The control panel on a welding robot's torch bracket must keep out dust and splashes to IP54. Behind the panel, a flat steel plate 2 mm thick, lies a pocket of 156 × 56 mm with 6.5 mm corners. Round the pocket's edge runs a rebate 2.5 mm wide and 1 mm deep, and the plate is drawn down flat on the metal beside it by four M4 screws, one near each corner, 170 mm apart lengthwise. The seal fills that rebate. It must take up small unevenness without bowing the plate between the screws, and survive being opened now and then for service. 300 are needed a year.

With screws 170 mm apart, a hard rubber seal would lift the thin plate in the middle. Closed-cell EPDM foam yields under little force and takes up no water.

The sheet is 1.5 mm thick. Since the plate comes down on metal, the rebate's 1 mm depth sets the squeeze at a third, whatever the screws' torque.

The strip is 2.4 mm wide in the 2.5 mm rebate: its inner edge follows the pocket, and its outside measures 160.8 × 60.8 mm with 8.9 mm corners. The 0.1 mm of play lets it drop in without buckling. It is one closed frame, so there is no joint to leak.

Cut by laser from sheet, it needs no tool, which suits 300 a year, and the narrow strip is not stretched or crushed as it is cut.

CAD program (CadQuery, mm):

```python
"""Faceplate gasket."""

import cadquery as cq

POCKET = (15, 171, 56, 31, 6.5)  # from, to, width, depth, corner
PANEL_GASKET = (2.5, 1.5)


def pocket_outline(margin=0):
    start, end, width, _, corner = POCKET
    return (
        cq.Sketch()
        .push([((start + end) / 2, 0)])
        .rect(end - start + 2 * margin, width + 2 * margin)
        .reset()
        .vertices()
        .fillet(corner + margin)
    )


def make_faceplate_gasket():
    width, thickness = PANEL_GASKET
    opening = cq.Workplane("XY").placeSketch(pocket_outline()).extrude(thickness)
    return (
        cq.Workplane("XY")
        .placeSketch(pocket_outline(width - 0.1))
        .extrude(thickness)
        .cut(opening)
    )


result = make_faceplate_gasket()
```
